We need 1,000,000 coil formers a year for a contactor's 24 V magnet, each to hold 2,950 turns of 0.224 mm wire at 95 °C and guide a 12 mm plunger through half a million 4.2 mm strokes. Measured back from the rear face of the front yoke plates (3 mm thick, with a 14.8 mm hole), the inner yoke plates, 1 mm thick, 33 mm wide and 15 mm apart at their tips, have their front faces at 19.8 mm, and the rear yoke plates theirs at 28.5 mm, with a 22 mm wide armature moving between; the room is 41 mm wide and 39 mm high. In front, two return springs (4.7 mm inside) stand 14.6 mm to each side of the axis, and two terminal strips of 2.4 x 0.3 mm, 18.65 mm to the right and 16.9 mm above and below, take both wire ends and a diode with 0.8 mm leads.

Winding room comes first. Cheeks 1.2 mm thick and a 14.6 mm tube leave 17.4 mm of length and 11.6 mm of height up to a coil diameter of 37.8 mm. That is 202 mm² for 2,950 × 0.0394 = 116 mm² of copper, a fill of 58 %.

PBT-GF30 V0 stands the heat and hardly swells in damp air, so the bore keeps its clearance. The bore is 12.4 mm at its waist and widens by 0.5° a side both ways. Two core pins can leave it, and a plunger pushed sideways bears on the waist, not on a mouth's edge.

The tube runs on into the hole of the front yokes and centres the coil. Ribs on the rear cheek locate the inner yokes. Two legs reach back to the rear yokes and pass the armature with 0.6 mm on each side, which limits its turning to about 5°.

Pegs of 4.4 mm hold the return springs. Slots of 1.4 mm lead both wire ends out through the front cheek, between the terminals' sockets.

CAD program (OpenSCAD, mm):

```openscad
// Bobbin. x is to the right and y up from the plunger's axis, z forward; the rear face of the front yokes is at z = 38.5.

$fn = 96;
eps = 0.01;

WALL = 1.5;
DRAFT = 0.5;
PLAY = 0.2;
SEAT_PLAY = 0.1;
GAP = 3;     // contact gap
WIPE = 1.2;  // overtravel
STROKE = GAP + WIPE;
TUB_X = 20.5;
TUB_FLOOR = 6.6;
PAD_LIFT = 0.4;
LINK_Y = 16.9;
LINK_W = 2.4;
YOKE_T = 3;
YOKE_W = 33;
YOKE_Z = 41.5;
YOKE_BACK = TUB_FLOOR + PAD_LIFT;
YOKE_RIB = [YOKE_W / 2 + 0.1, YOKE_W / 2 + WALL];
INNER_T = 1;
INNER_Y = 19.5;
INNER_REACH = 12;
ARMATURE = [22, 38];
ARMATURE_T = 2.5;
SHIM_T = 0.2;
REAR_FACE = YOKE_BACK + YOKE_T + STROKE + SHIM_T + ARMATURE_T;  // the plunger's shoulders
REAR_AIR = 0.8;
INNER_Z = REAR_FACE + REAR_AIR;
PLUNGER_D = 12;
TUBE_D = 14.6;
COIL_D = 37.8;
CHEEK_T = 1.2;
CHEEK_X = TUB_X - PLAY;
CHEEK_Y = 19.1;
BOBBIN_Z = [INNER_Z + INNER_T, YOKE_Z - YOKE_T];
COIL_Z = [BOBBIN_Z[0] + CHEEK_T, BOBBIN_Z[1] - CHEEK_T];
BORE_WAIST = 31;
STEM_X = 18.5;
STEM_T = 0.3;
SOCKET_Z = [39.2, 41];
LEAD_D = 0.8;
RETURN_X = 14.6;
RETURN_PEG = 4.4;
LEAD_OUT = 20;
LEAD_SLOT = 1.4;

function about(width, middle = 0) = [middle - width / 2, middle + width / 2];
function both(half) = [-half, half];
function mid(span) = (span[0] + span[1]) / 2;
function length(span) = span[1] - span[0];

STEM = LINK_W / 2;

// A block between three spans, too shallow to need draft.
module box(x, y, z)
    translate([x[0], y[0], z[0]])
        cube([length(x), length(y), length(z)]);

// A block on z = 0 whose sides lean in by draft degrees.
module drafted(w, h, depth, draft) {
    lean = depth * tan(draft);
    linear_extrude(height = depth, scale = [1 - 2 * lean / w, 1 - 2 * lean / h])
        square([w, h], center = true);
}

// A block drafted for steel that leaves rearwards, along -z; the spans hold at its root.
module boss(x, y, z)
    translate([mid(x), mid(y), z[1]])
        rotate([180, 0, 0])
            drafted(length(x), length(y), length(z), DRAFT);

// A drafted hollow that opens along +y; the spans hold at its floor.
module pocket(x, y, z)
    translate([mid(x), y[0], mid(z)])
        rotate([-90, 0, 0])
            drafted(length(x), length(z), length(y), -DRAFT);

module pins(places, d, z)
    for (p = places)
        translate([p[0], p[1], z[0]])
            cylinder(d = d, h = length(z));

// Half of the room between the cheeks, and the recess that hides a terminal's barbs from the wire.
module winding_room() {
    pocket(both(25), [-eps, 60], COIL_Z);
    pocket(about(1.3, STEM_X + STEM_T / 2), [LINK_Y - STEM - 0.5, 60], [COIL_Z[1] - 1, SOCKET_Z[0]]);
}

module cheeks()
    difference() {
        union() {
            box(both(CHEEK_X), both(CHEEK_Y), BOBBIN_Z);
            for (m = [0, 1]) mirror([0, m, 0])
                box([STEM_X - 1.7, CHEEK_X], [LINK_Y - STEM - 1.7, CHEEK_Y], [COIL_Z[1], SOCKET_Z[1]]);
        }
        // slots lead the winding's start and finish out through the front cheek
        for (lead = [[1, TUBE_D / 2], [-1, COIL_D / 2 - 3]])
            rotate([0, 0, lead[0] * LEAD_OUT])
                box([lead[1], 25], about(LEAD_SLOT), [COIL_Z[1] - eps, BOBBIN_Z[1] + eps]);
        for (m = [0, 1]) mirror([0, m, 0]) {
            box([STEM_X, STEM_X + STEM_T], about(LINK_W, LINK_Y), [COIL_Z[1], SOCKET_Z[1] + eps]);
            winding_room();
        }
    }

module bobbin()
    difference() {
        union() {
            cheeks();
            for (m = [0, 1]) mirror([m, 0, 0]) {
                box(YOKE_RIB, both(CHEEK_Y), [INNER_Z, BOBBIN_Z[0] + eps]);  // locates the inner yokes
                // stands on the outer yokes, and keeps the rear armature square
                boss(about(1.4, ARMATURE[0] / 2 + 1.3), both(INNER_Y - INNER_REACH - PLAY),
                     [YOKE_BACK + YOKE_T + SEAT_PLAY, BOBBIN_Z[0] + eps]);
            }
            for (s = [1, -1])
                box([STEM_X - 0.7, STEM_X + STEM_T], about(1.5, s * 3.7),
                    [BOBBIN_Z[1] - eps, SOCKET_Z[1] + LEAD_D]);  // backs the suppressor's lead
            pins([[0, 0]], TUBE_D, [BOBBIN_Z[0], YOKE_Z - PLAY]);
            pins([[-RETURN_X, 0], [RETURN_X, 0]], RETURN_PEG, [BOBBIN_Z[1] - eps, BOBBIN_Z[1] + 1.5]);
        }
        // the bore is drafted both ways, so that the plunger rides on no edge
        waist = PLUNGER_D / 2 + PLAY;
        reach = BORE_WAIST - INNER_Z;
        mouth = waist + reach * tan(DRAFT);
        rotate_extrude()
            polygon([
                [0, BORE_WAIST - reach],
                [mouth, BORE_WAIST - reach],
                [waist, BORE_WAIST],
                [mouth, BORE_WAIST + reach],
                [0, BORE_WAIST + reach]
            ]);
    }

bobbin();
```
